Left upright wall of a humanoid's torso, 200 a year. Datum midway between the hips; points are (y, z), mm.
- Stands on a deck at z 68: M4 at x 116, y −88, −40, 10, 58; 4 mm dowels at y −74, 40.
- Front lattice, on y −98: M4 at z 92, 170.
- Cross members end at x 112, M3: (±66, 247), (0, 340), (0, 425), (81, 438), (81, 462), (−11, 569), (31, 569), (0, 573), (20, 573).
- Cover ribs, 2.9 screws: (−84, 188), (68, 188), (±68, 410).
- Shoulder mount, outside: spigot 90 at (15, 497), six M5 on 102.
- Outer covers and cable clamp, M3: (−66, 318), (62, 318), (−66, 440), (−84, 152), (−40, 214), (66, 152), (−25, 222), (11, 222).
- Through the wall pass two 10 mm leg cables, near (−8, 292) and (8, 291), a 6 mm arm cable near (28, 387), and the shoulder's motor, 84 in diameter, which reaches in to x 105.5.
- Loads: 1,275 N upward through the top four M3 when a sling catches a fall; 75 N m at the shoulder.

The deck's M4 screws enter the lower edge at x 116, and the cross members end at 112. A plate 8 thick is centred on those screws and leaves 2 of metal on each side of the thread.

Loads are low. In a caught fall each of the top four M3 carries 1,275 / 4 = 319 N, or 319 / (3 × 4.8) = 22 MPa on its hole. The shoulder's 75 N m puts about 2 × 75 / (6 × 0.051) = 490 N on the worst M5. So 6061-T6 is strong enough, and I spend the margin on windows: four triangles round a diagonal cross below, two rectangles above. The rectangles must stay open, as the leg cables pass through the lower one and the arm cable through the upper.

It is milled from plate on both faces; the holes in its edges are drilled in a jig. Heads of the cross members' screws are sunk below the outer face. The outline widens to the rear at the height of the two M3 at y 81, and rises at the top to reach the sling's fixing.

The model, in CadQuery:

```python
"""Left side frame."""

import math
import cadquery as cq

SPINE_Y = 15
SHOULDER_Z = 497
LEAD_IN = 0.5  # chamfer on pilots and seats
PIN_GRIP = 0.02  # interference of a ground pin in a reamed hole
MIDDLE_D = 84
DECK_TOP = 68
FRAME_IN, FRAME_OUT = 112, 120
LATTICE_Y = -98
PLATE_T = 6
SHELF_Z, NECK_DECK_Z, SWITCH_BAR_Y, SWITCH_Z = 250, 572, 84, 450
COMPUTER_Z = 385
LOOM_YS = (-14, 0)
LOOM_Z = 222
HOIST_BLOCK_Z = 578
CREST_Y = 10

FRAME_X = (FRAME_IN + FRAME_OUT) / 2
FRAME_T = FRAME_OUT - FRAME_IN
CROSS_MEMBERS = {  # y, z of the screws through each side frame
    "shelf": [(-66, SHELF_Z - PLATE_T / 2), (66, SHELF_Z - PLATE_T / 2)],
    "computers": [(0, COMPUTER_Z - 45), (0, COMPUTER_Z + 40)],
    "neck": [(SPINE_Y - 26, NECK_DECK_Z - PLATE_T / 2), (SPINE_Y + 16, NECK_DECK_Z - PLATE_T / 2), *[(CREST_Y + v, HOIST_BLOCK_Z - 5) for v in (-10, 10)]],
    "switches": [(SWITCH_BAR_Y - PLATE_T / 2, SWITCH_Z - 12), (SWITCH_BAR_Y - PLATE_T / 2, SWITCH_Z + 12)],
}
SIDE_SHELL_SCREWS = [(-66, 318), (62, 318), (-66, 440)]
LOOM_CLAMP_SCREWS = [(LOOM_YS[0] - 11, LOOM_Z), (LOOM_YS[1] + 11, LOOM_Z)]
HIP_COVER_SCREWS = [(-84, 152), (-40, 214), (66, 152)]
RIB_SCREWS = [(-84, 188), (-68, 410), (68, 188), (68, 410)]

inside = cq.Workplane("YZ", origin=(FRAME_IN, 0, 0))
outside = cq.Workplane("YZ", origin=(FRAME_OUT, 0, 0))


def oblong(u0, u1, v0, v1, r):
    """A window with rounded corners."""
    return (
        inside.center((u0 + u1) / 2, (v0 + v1) / 2)
        .rect(u1 - u0, v1 - v0)
        .extrude(FRAME_T)
        .edges("|X")
        .fillet(r)
    )


def truss(u0, u1, v0, v1, bar=8, r=4):
    """Four triangular windows that leave a diagonal cross in a rectangle."""
    width, height = u1 - u0, v1 - v0
    middle = inside.center((u0 + u1) / 2, (v0 + v1) / 2)
    windows = middle.rect(width - bar, height - bar).extrude(FRAME_T)
    slope = math.degrees(math.atan2(height, width))
    for turn in (slope, -slope):
        diagonal = (
            middle.transformed(rotate=(0, 0, turn))
            .rect(math.hypot(width, height) + 2 * bar, bar)
            .extrude(FRAME_T)
        )
        windows = windows.cut(diagonal)
    return windows.edges("|X").fillet(r)


def spun(profile):
    """A solid turned about z from points (diameter, z)."""
    return (
        cq.Workplane("XZ")
        .polyline([(d / 2, z) for d, z in profile])
        .close()
        .revolve(360, (0, 0, 0), (0, 1, 0))
    )


# Plate: y, z and corner radius
corners = [
    (LATTICE_Y, DECK_TOP, 0),
    (LATTICE_Y, 186, 10),
    (-78, 226, 20),
    (-78, 490, 40),
    (-26, NECK_DECK_Z + 3, 10),
    (-6, HOIST_BLOCK_Z, 10),
    (26, HOIST_BLOCK_Z, 10),
    (46, NECK_DECK_Z + 3, 10),
    (78, 535, 30),
    (SWITCH_BAR_Y + 3, 476, 20),
    (SWITCH_BAR_Y + 3, 428, 10),
    (76, 390, 20),
    (76, DECK_TOP, 0),
]
part = inside.polyline([(y, z) for y, z, _ in corners]).close().extrude(FRAME_T)
for y, z, r in corners:
    if r:
        part = part.edges(cq.selectors.NearestToPointSelector((FRAME_X, y, z))).fillet(r)

# Windows
part = (
    part.cut(truss(-78, 62, 84, 208, 9, 7))
    .cut(oblong(-56, 52, 256, 332, 10))
    .cut(oblong(-56, 56, 350, 416, 10))
)

# Shoulder seat and its ring of tapped holes
seat_d = MIDDLE_D + 6
part = (
    part.copyWorkplane(outside)
    .pushPoints([(SPINE_Y, SHOULDER_Z)])
    .cskHole(seat_d, seat_d + 2 * LEAD_IN, 90)
)
part = (
    part.copyWorkplane(outside)
    .center(SPINE_Y, SHOULDER_Z)
    .polarArray(102 / 2, 0, 360, 6)
    .hole(5)
)

# Tapped holes for the covers and the loom clamp
part = (
    part.copyWorkplane(outside)
    .pushPoints(SIDE_SHELL_SCREWS + HIP_COVER_SCREWS + LOOM_CLAMP_SCREWS)
    .hole(3)
)

# Tapped M4 holes in the foot and the rear edge, drilled on past the thread
thread_d, thread_depth, pitch = 4, 9.5, 0.7
core, floor = thread_d - pitch, thread_depth + 2 * pitch
tapped_hole = spun([(0, 0), (thread_d, 0), (thread_d, thread_depth), (core, thread_depth), (core, floor), (0, floor + 0.18 * core)])
for y in (-88, -40, 10, 58):
    part = part.cut(tapped_hole.translate((FRAME_X, y, DECK_TOP)))
rear_hole = tapped_hole.rotate((0, 0, 0), (1, 0, 0), -90)
for z in (92, 170):
    part = part.cut(rear_hole.translate((FRAME_X, LATTICE_Y, z)))

# Dowel holes in the foot
dowel_d, sunk = 4, 7
dowel_hole = spun([(0, 0), (dowel_d - PIN_GRIP, 0), (dowel_d - PIN_GRIP, sunk), (0, sunk + 0.18 * dowel_d)])
for y in (-74, 40):
    part = part.cut(dowel_hole.translate((FRAME_X, y, DECK_TOP)))

# Counterbored clearance holes for the cross members and the ribs
part = (
    part.copyWorkplane(outside)
    .pushPoints([p for points in CROSS_MEMBERS.values() for p in points])
    .cboreHole(3.4, 6.1, FRAME_T - 4.8)
)
part = part.copyWorkplane(outside).pushPoints(RIB_SCREWS).cboreHole(3.4, 6.5, FRAME_T - 5)

result = part
```
